This deck carries the power electronics in the middle of a drone's fuselage, above the camera bay. x runs aft from the nose and y from the centreline.

Its edges sit in grooves 3.1 high in the foam side walls. The grooves' floors lie at y = ±78 at x = 350, ±77 at x = 420 and ±73.5 at x = 482, and the deck is trapped when the two fuselage halves are glued. On top goes a circuit board centred at x = 438, on spacers, held by four M3 screws at x = 415 and 461, y = ±27. Ahead of it a current sensor 32 long and 28 wide is taped down from x = 356 on the centreline.

Everything on it weighs well under 0.2 kg, and the aircraft pulls 3 g. Plugging the battery in also pushes on the sensor by hand. Weight matters more than stiffness. Quantity: 400 a year.

Under 0.2 kg at 3 g is less than 6 N. Plugging in pushes harder, say 50 N, but aft along the sheet and 9 mm above it. About the sheet's middle that is 50 x 10.5 = 525 N mm, or 4 N up at the front edge and down at the rear, 132 mm apart; the glued grooves take the push itself. So the groove decides the thickness: 3 mm birch plywood, cut by laser. At 400 a year it needs no tool, and glue holds it well to foam.

The outline follows the groove floors, 156 wide at the front and 147 at the rear, with corners of radius 3. Four 4 mm holes take pronged M3 tee nuts pressed in from below, so that the board's screws can be driven from above with nobody holding a nut.

The rest is taken out where nothing stands. Two slots of 116 x 28 run along the sides, two of 44 x 14 lie beside the current sensor, and a 36 mm hole sits under the middle of the board. Together they remove about 40% of the sheet. At least 7 mm remains along the edges, and the strip under the sensor stays whole for its tape.

CAD program (CadQuery, mm):

```python
"""Power deck."""

import cadquery as cq

PLY = 3
T_NUT_D = 4
BAY_X = (345, 486)
POWER_DECK = [(350, 78), (420, 77), (482, 73.5)]
BOARD_X = 438
BOARD_HOLES = [(sx * 23, sy * 27) for sx in (1, -1) for sy in (1, -1)]
MODULE_X = 356


def middle(limits):
    return (limits[0] + limits[1]) / 2


def both_sides(edge):
    """A closed outline from the points of its right half."""
    return [*((x, -y) for x, y in edge), *reversed(edge)]


def deck_plan(edge):
    points = both_sides(edge)
    return cq.Sketch().polygon([*points, points[0]]).vertices().fillet(3)


result = (
    cq.Workplane("XY")
    .placeSketch(deck_plan(POWER_DECK))
    .extrude(PLY)
    .pushPoints([(BOARD_X + x, y) for x, y in BOARD_HOLES])
    .circle(T_NUT_D / 2)
    .cutThruAll()
    .pushPoints([(BOARD_X, 0)])
    .circle(36 / 2)
    .cutThruAll()
    .pushPoints([(middle(BAY_X), y) for y in (52, -52)])
    .slot2D(116, 28)
    .cutThruAll()
    .pushPoints([(MODULE_X + 24, y) for y in (25, -25)])
    .slot2D(44, 14)
    .cutThruAll()
)
```
